Something has to keep a chain sprocket from sliding off the end of a wheel axle, ten times a year.

The axle is 30 mm across there and has an M6 thread in its end, 16 deep. The sprocket's hub is 60 mm across, and its face stands 0.6 mm proud of the axle's end. Two keys carry all the torque, and the sprocket rests against a shoulder at its other side, so the part only sees small axial forces and vibration.

A fixed cover lies 7.7 mm from the hub's face, and nothing that turns may touch it. The space is closed, with chain oil and perhaps some condensation. The sprocket must come off with hand tools.

The cover leaves 7.7 mm, and an ordinary M6 cap head alone takes 6. So the screw is countersunk and ends flush in a washer 5 mm thick, which leaves 2.7 mm to the cover.

At 36 mm across, the washer overlaps the hub by 3 mm round its 30 mm bore, except at the two keyways. Because the axle's end lies 0.6 mm deeper, the screw clamps the sprocket and not the axle.

The 13.6 mm countersink is 3.5 deep and leaves 1.5 mm of metal under it. That is enough, as the keys carry the torque.

It is turned from C45 bar, drilled and countersunk, and parted off. Tumbling takes off the burrs and zinc keeps rust away. The outer edge has a 1 mm chamfer.

CAD program (CadQuery, mm):

```python
"""End washer."""

import cadquery as cq

CLEAR = {3: 3.4, 4: 4.5, 5: 5.5, 6: 6.6, 8: 9, 10: 11}
WASHER_D, WASHER_T = 36, 5  # the axle's end washer; the keys carry the torque

washer = (
    cq.Workplane("XY")
    .circle(WASHER_D / 2)
    .extrude(WASHER_T)
    .faces(">Z")
    .edges()
    .chamfer(1)
    .faces(">Z")
    .workplane(origin=(0, 0, WASHER_T))
    .cskHole(CLEAR[6], 13.6, 90)
)

result = washer
```
